Something has to hold a flat titanium electrode to an acrylic slab over its whole face. The electrode is 207 x 207 mm with 1 mm corners and 0.91 mm thick. A 3 mm frame stands on the same slab around it, and the electrode's top must stay at least 1 mm below the frame's top.

Joined at 22 °C, the pair lives between 4 and 40 °C. Acrylic grows by 70 millionths per kelvin and titanium by 9. Up to 310 N presses the electrode down through a 200 x 200 mm stack of wet paper: 250 N from the clamp screws, the rest from the lid and a hand on it. A sealant seam keeps buffer from the edge. Yearly need: 300.

The joint has to give sideways. At a corner, 146 mm from the centre, the slab moves 146 x 61e-6 x 18 = 0.16 mm more than the titanium. A hard glue line would carry that as stress, so I use double-sided acrylic foam tape.

At 1 mm thick it shears by 16%; half that thickness would double the figure. Going thicker runs into the height limit: 3 - 1 - 0.91 leaves a nominal 1.09 mm under the frame's top, with 1 mm required. The full load is only 310 N / 40,000 mm² = 7.8 kPa, which is light for a fully backed foam.

The outline is the electrode's own, 207 mm square with 1 mm corners, so no part of the plate is left unsupported. It's laser-cut on its liners, which stay on until assembly.

CAD program (CadQuery, mm):

```python
"""Anode tape."""

import cadquery as cq

TAPE_T = 1
ANODE, PLATE_R = 207, 1  # a seam of silicone fills the gap to the frame

result = (
    cq.Workplane("XY")
    .rect(ANODE, ANODE)
    .extrude(TAPE_T)
    .edges("|Z")
    .fillet(PLATE_R)
)
```
